- Screws into the tower over a valve's water inlet; carries a stop stem and one end of a check spring. Two per valve, 3,000 a year.
- Datum: the tower's top face.
- Tower: M45×1.5, O-ring bore 46 and 5.5 deep, for a 2.5 mm ring.
- Stem: 11.9 across above a step at the datum, its top at 19 when open, with an O-ring at 13. M16×1.5 thread from 6 to 23 below. It screws in from below and travels 8.5 down to shut.
- Strainer: 38 across, 0.5 thick, its top 16 below the datum.
- Check spring: 22.6 inside, upper end 19.5 below. It must hang on the cap during assembly.
- A moving seal holder comes up to 30.5 below.
- 8.6 bar, 82 °C, drinking water. Pressure on the shut stem: up to 0.6 kN.

Phosphor bronze hexagon bar, 50.8 across flats, gives the wrench grip without milling; the rest is turning. Pressure on the 46 mm bore lifts the cap with 1662 mm² × 0.86 = 1.4 kN, which the M45 thread carries.

Under the thread a 36.6 mm spigot enters the strainer and centres it. Next comes a short band of 23 mm. The spring's end coil is 0.4 tighter, so it grips, and cap, stem and spring go in as one unit.

The centre continues as a 22 mm spigot to 29.5 below the datum, 1 mm short of the rising seal holder. That length is for the stem: screwed fully down, it still has 15 mm of thread engaged.

The bore narrows from 14.5 to 12 at the datum. The open stem backs against this shoulder, can't be blown out, and ends level with the cap's top at 19.

The model, in OpenSCAD:

```openscad
// Check cap.

$fn = 96;

CAP_M = [45, 1.5];
STEM_M = [16, 1.5];
GLAND = 2;
GROOVE = 3.5;
NECK = 5;
UNDERCUT = 1.5;
EDGE = 0.4;  // broken edge
LEAD = 1;  // thread chamfer
CAP_AF = 50.8;
CAP_H = 19;
CAP_FLANGE = 2.5;
STEM_BORE = 12;
CAP_THREAD = 15.5;
CAP_STEP = 19.5;
CAP_END = 29.5;
STEM_TAP = -2.5;
// the check spring's upper end coil is pushed over the 23 mm band, so cap, stem and spring come out as one; the 22 mm spigot clears the coils
SPRING_SPIGOT = 22;
GRIP_D = 23;
GRIP = 2;
STRAINER_D = 38;
STRAINER_T = 0.5;
eps = 0.01;

function minor(thread) = thread[0] - thread[1];

function neck(thread) = thread[0] - 2 * UNDERCUT;

function corners(af) = af / cos(30);

module hexagon(af) {
    cylinder(d = corners(af), h = 200, center = true, $fn = 6);
}

// Profile of a hexagon from high down to low, its corners chamfered at 30 degrees.
function hex_head(af, low, high) =
    let (
        face = af - EDGE,
        over = corners(af) + EDGE,
        drop = (over - face) / 2 * tan(30)
    )
    [[face, high], [over, high - drop], [over, low + drop], [face, low]];

// Profile under a shoulder at z = 0: a collar, the groove for an O-ring, then the thread.
function spigot(thread, length) =
    let (
        d = thread[0],
        collar = neck(thread) + 2 * GLAND - 0.2
    )
    [
        [collar, 0],
        [collar, GROOVE - NECK],
        [neck(thread), GROOVE - NECK],
        [neck(thread), -NECK],
        [d - LEAD, -NECK],
        [d, -NECK - LEAD / 2],
        [d, LEAD - length],
        [d - 2 * LEAD, -length]
    ];

// The solid between a profile of [diameter, z] points and the z axis.
module revolved(profile) {
    rotate_extrude()
        polygon([
            [0, profile[0][1]],
            for (p = profile) [p[0] / 2, p[1]],
            [0, profile[len(profile) - 1][1]]
        ]);
}

STRAINER_SPIGOT = STRAINER_D - 2 * STRAINER_T - EDGE;

CAP_OUT = concat(
    hex_head(CAP_AF, CAP_FLANGE, CAP_H),
    [[CAP_AF - EDGE, 0]],
    spigot(CAP_M, CAP_THREAD),
    [
        [STRAINER_SPIGOT, -CAP_THREAD],
        [STRAINER_SPIGOT, LEAD - CAP_STEP],
        [STRAINER_SPIGOT - 2 * LEAD, -CAP_STEP],
        [GRIP_D, -CAP_STEP],
        [GRIP_D, -CAP_STEP - GRIP],
        [SPRING_SPIGOT, -CAP_STEP - 2 * GRIP],
        [SPRING_SPIGOT, LEAD - CAP_END],
        [SPRING_SPIGOT - 2 * LEAD, -CAP_END]
    ]
);

CAP_IN = [
    [STEM_M[0] + LEAD, -CAP_END - eps],
    [STEM_M[0] + LEAD, -CAP_END],
    [STEM_M[0], LEAD / 2 - CAP_END],
    [STEM_M[0], STEM_TAP],
    [minor(STEM_M), STEM_TAP],
    [minor(STEM_M), 0],
    [STEM_BORE + LEAD, 0],
    [STEM_BORE, LEAD],
    [STEM_BORE, CAP_H - EDGE],
    [STEM_BORE + 2 * EDGE, CAP_H],
    [STEM_BORE + 2 * EDGE, CAP_H + eps]
];

module cap() {
    difference() {
        intersection() {
            revolved(CAP_OUT);
            hexagon(CAP_AF);
        }
        revolved(CAP_IN);
    }
}

cap();
```
